Pressure tries to push a valve's stem out of its body. A stainless driver on the stem's inner end passes the force to the body, and a stack of three of these rings lies between the two, 1,800 rings a year.

The driver's end face is 45 mm across. The stem through the stack is 35 mm. The body has a flat-bottomed counterbore of 48 mm, and the gap to fill is 3 mm.

The force is 4.8 kN at 49.6 bar. The driver turns back and forth through 90 degrees, often slowly, and must not jerk. There is no grease, and liquor at up to 60 °C gets in.

Slow turning without grease or stick-slip points to PTFE, and liquor doesn't harm it. The carbon-filled grade creeps less than the plain one.

Each ring is 1 mm thick, cut from sheet, so three fill the gap and there are several faces to slide on. The bore is 35.4 mm and the outside 47.4, which leaves 0.2 mm of clearance at the stem and 0.3 at the counterbore. The driver's face then bears on the area between 35.4 and 45 mm, which is 606 mm². At 4.8 kN that is 8 MPa. The small gaps also hold back creep, which goes mainly into the 1.5 mm left open round the driver's face.

CAD program (CadQuery, mm):

```python
"""Thrust bearing."""

import cadquery as cq

STEM_D = 35
THRUST_T = 1
THRUST_D = 48

d = THRUST_D - 0.6
bore = STEM_D + 0.4
height = THRUST_T

result = cq.Workplane("XY").circle(d / 2).circle(bore / 2).extrude(height)
```
